Two right-angle gearboxes in a robot's forearm each drive a belt to the wrist. Any play between shaft and pulley shows up in the weld, so there must be none. The same pulley serves both.

From the start of the shaft's taper, outward:
- the shaft narrows from 10 to 9 mm over 10 mm, has a 3 mm key, and an M4 thread in its end;
- the belt, HTD 5M and 9 mm wide, runs from 1.5 to 10.5 mm;
- a flat steel disc, 60.6 mm across, is screwed to the shaft's end after the belt has been slid on from that side;
- the gearbox's face lies 0.6 mm behind the taper's start.

The pulley has 36 teeth, set by the gearing. It stands in a channel 64 mm wide. Peak torque is 1 N m, reversing, at up to 6,000 rpm. Make 600 a year.

A cylindrical bore needs clearance to go on, and a key alone would rattle at each reversal. I bore the pulley to the shaft's 1:10 taper, so that it is drawn tight and has no play. The keyway is a safeguard.

The pulley is 10.7 mm long and the taper only 10 mm. It therefore stands 0.7 mm past the shaft's end, and the screwed disc presses on the pulley, not on the shaft.

The disc also guards the belt's outer side. So the pulley has one flange, 1.2 mm thick, at the gearbox's side, and the belt slides on over the open end. The toothed face is 9.5 mm wide.

Thirty-six teeth give 56.2 mm. A flange 2.2 mm higher comes to 60.6 mm and leaves 1.7 mm to each wall of the channel. 7075 keeps the inertia low at 6,000 rpm. The blank is turned, and grooves and keyway are cut after.

The part in CadQuery (millimetres):

```python
"""Wrist pulley."""

import math
import cadquery as cq

LEAD_IN = 0.3  # chamfer of turned edges
KEYWAY = {3: (1.8, 1.4), 5: (3, 2.3), 6: (3.5, 2.8)}  # DIN 6885: depth in the shaft and in the hub
BELT_PITCH = 5
BELT_LAND = 0.57
GROOVE_WIDE = 3.2
GROOVE_DEEP = 2.3
PULLEY_FACE, PULLEY_FLANGE, PULLEY_RIM = 9.5, 1.2, 2.2
TAPER = 0.1
WRIST_TEETH = 36
DRIVE_SHAFT_D = 10

PULLEY_LONG = PULLEY_FACE + PULLEY_FLANGE

pulley_d = WRIST_TEETH * BELT_PITCH / math.pi - 2 * BELT_LAND
flange_d = pulley_d + 2 * PULLEY_RIM

# The flange is at the back, so that the belt slides on from the front.
pulley = (
    cq.Workplane("XZ")
    .polyline([
        (DRIVE_SHAFT_D / 2, 0),
        (flange_d / 2, 0),
        (flange_d / 2, PULLEY_FLANGE),
        (pulley_d / 2, PULLEY_FLANGE),
        (pulley_d / 2, PULLEY_LONG),
        ((DRIVE_SHAFT_D - TAPER * PULLEY_LONG) / 2, PULLEY_LONG),  # drawn onto a taper, so that it has no play
    ])
    .close()
    .revolve(360, (0, 0, 0), (0, 1, 0))
)

# every turned edge but the inner corner at the flange
pulley = (
    pulley.edges("%CIRCLE")
    .filter(lambda e: abs(e.Center().z - PULLEY_FLANGE) > 0.01 or e.radius() > pulley_d / 2 + 0.01)
    .chamfer(LEAD_IN)
)

grooves = (
    cq.Workplane("XY", origin=(0, 0, PULLEY_FLANGE))
    .polarArray(pulley_d / 2 + 1, 0, 360, WRIST_TEETH)
    .slot2D(2 * GROOVE_DEEP + 2, GROOVE_WIDE)
    .extrude(PULLEY_FACE)
)

keyway = cq.Workplane("XY").box(
    DRIVE_SHAFT_D / 2 + KEYWAY[3][1], 3, PULLEY_LONG, centered=(False, True, False)
)

result = pulley.cut(grooves).cut(keyway)
```
